- Keeps fingers and grinding dust off two pinions that run in a rack under a carriage plate, and keeps their grease in.
- Datum: plate underside, midway between two M5 threads in the plate. These lie at y ±34.
- Drive pinion: 64 over its teeth, at x 90, y 9. Lubricating pinion: 40 over its teeth, at x −43, y −3. Both reach 46 mm down and are taken out upward through the plate.
- The plate's hole over the drive pinion is 130 across, about the pinion's axis. The gearbox fills it from above, down to 5 mm short of the underside.
- The rack runs along x. Its tooth tips lie at y −19, the rack is on the −y side, and its top is 24 mm below the plate.
- The beam's deck is 58 mm below the plate.
- A 4 mm grease tube enters from +y at x −43, 12 mm down.
- No load but knocks.
- 40 a year.

The guard is a closed skirt with one side cut away for the rack. Both pinions leave upward, so it can stay on for good and needs no lid.

The drive pinion's hole in the plate reaches up to 24 mm past the walls. If they ended at the plate's underside, a gap 5 mm high over them would let dust in and grease out. So the walls under the hole rise 4 mm into it, 1.5 mm clear of its edge; that leaves 1 mm under the gearbox.

It is 202 x 102 with 3 mm walls, which leaves 5 to 7 mm beside the teeth at the tightest places. It hangs 50 mm down: 4 mm below the pinions and 8 mm above the deck. On the rack's side the skirt is only 20 mm deep and passes 4 mm over the rack. The deep part stops 3 mm short of the tooth tips.

A 5 mm thick bar crosses between the pinions and takes the two M5 screws, so no ears stick out. An 8 mm hole admits the grease tube.

Folded sheet would need several bends and welded corners, and 40 a year don't pay for a mould. Sintered PA12 makes skirt and bar in one piece. It is dyed black.

The part in CadQuery (millimetres):

```python
"""Pinion guard. A skirt round both pinions, cut away for the rack. It stays on: both pinions come out upward.
The origin is on the plate's underside in the middle of the skirt, 30 mm toward +x from the midpoint between the two threads."""

import cadquery as cq

SIDES = (-1, 1)
CLEARANCE = {3: 3.4, 4: 4.5, 5: 5.5, 6: 6.6, 8: 9, 10: 11, 12: 13.5, 16: 17.5, 20: 22}
RACK_W = 24
RACK_MODULE = 2
RACK_PITCH_Y = -70
RACK_Y = RACK_PITCH_Y + RACK_MODULE - RACK_W
PLATE_T = 20
GEARBOX_PILOT = 130
PINION_TEETH = 30
FELT_TEETH = 18
FELT_X = 137
GUARD, GUARD_AT, GUARD_OVER_RACK, GUARD_BAR = (202, 102, 50), cq.Vector(210, -49, -PLATE_T), 20, (-30, 24, 5)
GUARD_LIP = (4, 1.5)  # rise of the walls into the gearbox's hole, and their distance from its edge
DRIVE_AT = cq.Vector(270, RACK_PITCH_Y + RACK_MODULE * PINION_TEETH / 2, 0)
FELT_AT = cq.Vector(FELT_X, RACK_PITCH_Y + RACK_MODULE * FELT_TEETH / 2, 0)
SHELL = 3  # wall of the skirt


def oblong(wide, high, r, depth):
    return cq.Workplane("XY").rect(wide, high).extrude(depth).edges("|Z").fillet(r)


def walls(depth):
    long, wide, _ = GUARD
    return oblong(long, wide, 12, depth).cut(oblong(long - 2 * SHELL, wide - 2 * SHELL, 12 - SHELL, depth))


GUARD_HOLES = [(GUARD_BAR[0], s * GUARD[1] / 3) for s in SIDES]
GREASE_INLET = FELT_AT + cq.Vector(0, 9, -PLATE_T - 12)
drive = DRIVE_AT - GUARD_AT
inlet = GREASE_INLET - GUARD_AT

long, wide, high = GUARD

# under the gearbox's hole the walls rise into it
lip = (
    cq.Workplane("XY")
    .center(drive.x, drive.y)
    .circle(GEARBOX_PILOT / 2 - GUARD_LIP[1])
    .extrude(GUARD_LIP[0])
    .intersect(walls(GUARD_LIP[0]))
)
rack = cq.Workplane("XY").box(long, wide, high, centered=(True, False, False)).translate(
    (0, RACK_Y + RACK_W + 3 - GUARD_AT.y - wide, -GUARD_OVER_RACK - high)
)
bar = cq.Workplane("XY").center(GUARD_BAR[0], 0).rect(GUARD_BAR[1], wide - SHELL).extrude(-GUARD_BAR[2])
screws = cq.Workplane("XY").pushPoints(GUARD_HOLES).circle(CLEARANCE[5] / 2).extrude(-GUARD_BAR[2])
grease = cq.Workplane("XZ", origin=(inlet.x, wide / 2, inlet.z)).circle(8 / 2).extrude(SHELL)

guard = walls(-high).union(lip).cut(rack).union(bar).cut(screws).cut(grease)

result = guard
```
